In a centrifuge's lid lock this part catches a plastic loop on the lid and holds it against a 34 N upward pull. From its pivot, a 3.95 mm journal, x runs right and heights up. The loop's bar comes down to lie at 24 to 27 mm, 3.7 mm thick and centred over the pivot; the opening above it is 8 mm high and 6.5 mm wide. A spring pushes left with 3.2 N at x 16, height 16. A solenoid's 2 mm pin at x 12, height 16 pulls 3 mm to the right to release, and must not be moved when the closing lid does the same. A fixed plate starts 8 mm in front of the part's middle plane, with a window from x −39 to −32 and height −4 to 9 to stop it. A microswitch between them, just below −4, must report that the hook is home; a second one, wired in series and pressed by the loop, reports that the lid is down. Lab air; 4,000 a year.

The pull must not open the lock, so the nose sits directly above the pivot and the load has almost no lever to turn it. The nose overlaps the bar by about 3 mm, with 0.7 mm of play above it. A sloping top lets the descending bar push the hook aside.

The profile is laser cut from 1.9 mm steel, bent once and zinc plated. The pivot hole is cut at 3.7 mm and reamed to 4 mm after plating, as the cut's ±0.1 mm would swallow the 0.05 mm of play on the journal. A slot 5.5 mm long takes the solenoid's pin at its right end, so the pin can pull the hook but the lid can move the hook without the pin. The nose is 5 mm deep at its root, where 34 × 4.8 = 163 N mm gives about 21 MPa.

The pin acts 16 mm from the pivot and the nose 27.7 mm, so the 3 mm stroke moves the nose about 5 mm, clear of the bar. A long tail runs left and is bent forward into the plate's window. This tab stops the hook and presses the switch. It does so with the lid open too, so this switch alone must never clear the motor to run.

The model, in build123d:

```python
"""Hook, drawn flat. The origin is the pivot's axis at the rear face: x runs right, y is the brief's height, z runs forward.

Constants that end in _Y or _Z are places in the whole centrifuge. The striker is the lid's loop.
"""

from build123d import *

STRIKER_Y = -52
STRIKER_Z = 78
BAR_H = 3
SHEET_T = 1.9
HOOK_Y = STRIKER_Y + 1
PIVOT_Z = 54
HOOK_PLAY = 0.7
FRAME_Y = HOOK_Y - 8
BEND_R = 2
PIVOT_D = 4
TAIL_X = -37
TAIL_Z = PIVOT_Z - 4
TAIL_H = 5
TAB_L = HOOK_Y - FRAME_Y + 1.5 * SHEET_T + 0.5
PULL_X = 12
PULL_Z = 70
HOOK_BACK = 16


def rounded(corners):
    """A face from corners (x, y, radius)."""
    with BuildSketch() as face:
        Polygon(*[c[:2] for c in corners], align=None)
        for x, y, r in corners:
            if r:
                fillet(face.vertices().sort_by_distance((x, y, 0))[0], r)
    return face.sketch if face.face().normal_at().Z > 0 else Sketch([-face.face()])


def elbow(leg):
    """The section of a bend at the end of a sheet that lies along +x from the origin: its leg rises to y = leg."""
    outer = BEND_R + SHEET_T
    return rounded([(1, 0, 0), (1, SHEET_T, 0), (-BEND_R, SHEET_T, BEND_R), (-BEND_R, leg, 0), (-outer, leg, 0), (-outer, 0, outer)])


def hook_outline(end):
    """It pivots right under the striker, so that a pull on the lid can't turn it. Its tail runs to x = end."""
    nose, tail, tip = STRIKER_Z + BAR_H + HOOK_PLAY - PIVOT_Z, TAIL_Z - PIVOT_Z, -1.4
    with BuildSketch() as outline:
        add(rounded([(end, tail, 0), (-7, tail, 3), (-3, -6, 5), (6, -6, 6), (HOOK_BACK, 8, 8), (HOOK_BACK, 24, 8), (9, nose + 5, 3),
                     (tip + 4.5, nose + 5, 1), (tip, nose, 0.2), (5, nose, 1), (5, 11, 3), (-3, 5, 5), (-26, tail + TAIL_H, 5), (end, tail + TAIL_H, 0)]))
        with Locations((PULL_X + 1, PULL_Z - PIVOT_Z + 1.2)):  # the plunger's pin only pulls, so the striker moves the hook alone
            RectangleRounded(5.5, 6.2, 1, align=(Align.MAX, Align.CENTER), mode=Mode.SUBTRACT)
    return outline.sketch


end = TAIL_X + BEND_R + SHEET_T
with BuildPart() as hook:
    with BuildSketch():
        add(hook_outline(end))
        Circle(PIVOT_D / 2, mode=Mode.SUBTRACT)
    extrude(amount=SHEET_T)
    with BuildSketch(Plane.XZ.offset(PIVOT_Z - TAIL_Z)), Locations((end, 0)):
        add(elbow(TAB_L))
    extrude(amount=-TAIL_H)

result = hook.part
```
